When a painter changes the spray gun on our robot, the nozzle should come back to the same point without a new set-up. The gun hangs on a flat bracket, 6 mm thick, that is screwed against the robot's tool face. A dowel already fixes its angle. What's missing is the part that centres it.

The tool face has a recess of 31.5 mm H7 to ISO 9409-1. Screw heads lie in its bottom, leaving 6 mm free below the face. The bracket has a reamed hole of 16 mm H7 on the same axis. The part must stay with the bracket when it is taken off.

The bracket's screws carry the load by friction. If they slacken, the part may feel the 20 kg payload's weight, about 200 N. Expect paint mist and solvent wipes. 300 a year.

Two round fits on one axis call for a turned part with both diameters cut in one clamping.

The large end is 31.48 mm, a close sliding fit in the recess. It is 5 mm long, which keeps it 1 mm clear of the screw heads, so the bracket always seats on the tool face and never on the spigot. The small end is 16.04 mm and pressed into the bracket, so the two come off together. It is 6 mm long and ends flush with the bracket's front. The step between them bears on the bracket's back and sets the depth.

Strength isn't in question: 200 N on a 16 mm section is 1 MPa. I choose C45 because the fit must survive many gun changes without bruising. Outside corners are chamfered by 0.5 mm, to lead it into both holes.

The part in build123d (millimetres):

```python
"""Gun spigot."""

import math
from dataclasses import dataclass
from build123d import *

CENTRE = (0, 0)
DRILL_POINT = 140
PLAY = 0.04
PRESS = 0.02
LEAD_IN = 0.5


def point(axis, level, spot=CENTRE):
    u, v = spot
    return Vector({"x": (level, u, v), "y": (u, level, v), "z": (u, v, level)}[axis[-1]])


def sign(axis):
    return -1 if axis[0] == "-" else 1


def half_section(profile, axis="z", spot=CENTRE):
    return Face(Wire.make_polygon([point(axis, level, (spot[0] + d / 2, spot[1])) for d, level in profile]))


def turned(profile, axis="z", spot=CENTRE):
    """A body of revolution from (diameter, level) corners."""
    return Solid.revolve(half_section(profile, axis, spot), 360, Axis(point(axis, 0, spot), point(axis, 1)))


def steps(start, *lands, bore=0):
    """The profile of a stepped shaft: each land is (diameter, the level where it ends)."""
    profile = [(bore, start)]
    for d, end in lands:
        profile += [(d, profile[-1][1]), (d, end)]
    return profile + [(bore, profile[-1][1])]


def chamfered(profile, size=LEAD_IN, but=()):
    """The profile with every outside corner broken, but for those at the levels named."""
    area = sum(a[0] * b[1] - a[1] * b[0] for a, b in zip(profile, profile[1:] + profile[:1]))
    corners, out = [Vector(d / 2, level) for d, level in profile], []
    for before, corner, after in zip(corners[-1:] + corners, corners, corners[1:] + corners[:1]):
        back, on = (before - corner).normalized(), (after - corner).normalized()
        outside = corner.X > 0 and corner.Y not in but and on.cross(back).Z * math.copysign(1, area) > 0.99
        out += [corner + back * size, corner + on * size] if outside else [corner]
    return [(round(2 * p.X, 4), round(p.Y, 4)) for p in out]


@dataclass
class Holes:
    """Drilled holes whose mouths face along the axis; with a pitch they are tapped to that depth and drilled deeper."""
    d: float
    axis: str
    mouth: float
    depth: float
    spots: list
    pitch: float = 0

    @property
    def drill(self):
        return round(self.d - self.pitch, 2)

    @property
    def drill_depth(self):
        return self.depth + 2 * self.pitch

    def solids(self):
        tip = self.drill_depth + self.drill / 2 / math.tan(math.radians(DRILL_POINT / 2))
        core = [(self.drill, self.depth), (self.drill, self.drill_depth)] if self.pitch else []
        profile = [(0, 0), (self.d, 0), (self.d, self.depth), *core, (0, tip)]
        return [turned([(d, self.mouth - sign(self.axis) * down) for d, down in profile], self.axis, spot) for spot in self.spots]


RECESS_D = 31.5
RECESS_DEPTH = 6
TOOL_DOWEL, TOOL_DOWEL_SIZE = (0, 25), (6, 12)
BRACKET_T = 6
BRACKET_FITS = [Holes(TOOL_DOWEL_SIZE[0], "x", BRACKET_T, BRACKET_T + 1, [TOOL_DOWEL]), Holes(16, "x", BRACKET_T, BRACKET_T + 1, [CENTRE])]  # reamed H7
GUN_SPIGOT = chamfered(steps(1 - RECESS_DEPTH, (RECESS_D - PLAY / 2, 0), (BRACKET_FITS[1].d + 2 * PRESS, BRACKET_T)))  # 31.5 h7 to ISO 9409-1

with BuildPart() as spigot:
    revolve(half_section(GUN_SPIGOT, "x"), Axis.X)

result = spigot.part
```
